Seven of these leaves form the fixed half of a clamp for soft tube of 4.76 to 15.88 mm. A matching moving half closes from the front.

Datum: x to the rear, y across, notch root at x = 10.

- Grip the tube in a 90 degree notch that opens forwards. Tube of 3/8 inch and over is too soft to be held by smooth faces alone.
- A 19.7 mm flare must pass when the clamp is open.
- Moving leaves, 1.5 mm apart, run next to this one. Their arms, at y = 10.7 to 14.8 on both sides, draw back to x = -4.2 and must never drop out of mesh.
- A moving spacer shares this layer. Fully closed, it leaves slots at y = ±10.4 to ±12.7 that end at x = -7.3, and its outer fingers reach x = 5.7.
- A 5 mm rivet passes at (27, 0), with 4 mm spring pins at (24, ±9.3).
- The cover plates are 30 mm wide and end at x = 39.5.
- The seven leaves share 4 kN.
- 70,000 a year.

The leaf must be hard enough to bite copper and flat enough to mesh, so it is blanked from 1.1 mm hardened spring strip, which leaves 0.4 mm of play. Hardening it after blanking could warp it.

The notch runs out to a throat 21.4 mm wide, which clears the flare. From 3.5 to 10 mm from the root, each flank is bevelled at 45 degrees from both faces into a tooth. Its crest lies 0.2 mm below the top face. A tube touches at its own radius from the root, so the smallest tubes rest on smooth metal.

Two horns, 1.7 mm wide, reach forward to x = -7. They overlap the open moving arms by 2.8 mm and keep the stacks meshed. They fit the moving spacer's slots with 0.3 mm to spare, and the step at x = 6 clears its fingers by the same.

The teeth are ground after tumbling, which would blunt them. Blackening comes last.

The model, in FreeCAD:

```python
"""Fixed jaw leaf."""

from math import radians, tan

import FreeCAD as App
import Part
from FreeCAD import Vector

RIVET_X, RIVET_D = 27, 5  # it draws both plates tight on the fixed stack
REAR_PIN_X = 24
REAR_PIN_Y = 9.3
REAR_PIN_D = 4
HOLE_PLAY = 0.1
JAW_T = 1.1
LEAF_W = 29.6
LEAF_REAR = 38
APEX = 10  # x of the 90 degree notch's root; a 14 mm tube in it is centred on x = 0
TOOTH_FROM, TOOTH_TO, TOOTH_BEVEL = 3.5, 10, 45  # from the apex, each flank is bevelled on both faces to a tooth that bites tube of 5/16 inch and over
CREST_DROP = 0.2  # the tooth's crest lies so far under the leaf's top face, in the clean-cut band of the blanked edge
THROAT, HORN_Y, HORN_X, HORN_ROOT = 10.7, 12.4, -7, 6  # the throat passes the largest flare; horns keep the open stacks meshed
CREST_Z = JAW_T - CREST_DROP
SIDE = LEAF_W / 2


def both_sides(half):
    """An outline of corners (x, y, radius), from its half on +y."""
    return half + [(x, -y, r) for x, y, r in reversed(half) if y]


FIXED_JAW = both_sides([(LEAF_REAR, SIDE, 1.5), (HORN_ROOT, SIDE, 0.7), (HORN_ROOT, HORN_Y, 0.7), (HORN_X, HORN_Y, 0.7), (HORN_X, THROAT, 0.7),
                        (APEX - THROAT, THROAT, 2), (APEX, 0, 1.5)])
REAR_PINS = [(REAR_PIN_X, side * REAR_PIN_Y) for side in (-1, 1)]

corners = [Vector(x, y, 0) for x, y, _ in FIXED_JAW]
leaf = Part.Face(Part.makePolygon(corners + corners[:1])).extrude(Vector(0, 0, JAW_T))
for x, y, radius in FIXED_JAW:
    middle = Vector(x, y, JAW_T / 2)
    edge = min(leaf.Edges, key=lambda e: e.CenterOfMass.distanceToPoint(middle))
    leaf = leaf.makeFillet(radius, [edge])

leaf = leaf.cut(Part.makeCylinder((RIVET_D + HOLE_PLAY) / 2, JAW_T + 2, Vector(RIVET_X, 0, -1)))
for x, y in REAR_PINS:
    leaf = leaf.cut(Part.makeCylinder(REAR_PIN_D / 2, JAW_T + 2, Vector(x, y, -1)))

along = Vector(-1, 1, 0).normalize()  # from the apex out along the flank on +y
inward = Vector(1, 1, 0).normalize()  # from that flank into the leaf
crest_end = Vector(APEX, 0, CREST_Z) + along * TOOTH_TO
for rise in (CREST_DROP, -CREST_Z):
    up = Vector(0, 0, rise)
    depth = abs(rise) / tan(radians(TOOTH_BEVEL))
    profile = Part.makePolygon([crest_end, crest_end + inward * depth + up, crest_end + up, crest_end])
    bevel = Part.Face(profile).extrude(along * (TOOTH_FROM - TOOTH_TO))
    leaf = leaf.cut(bevel).cut(bevel.mirror(Vector(0, 0, 0), Vector(0, 1, 0)))

result = leaf.removeSplitter()
Part.show(result)
```
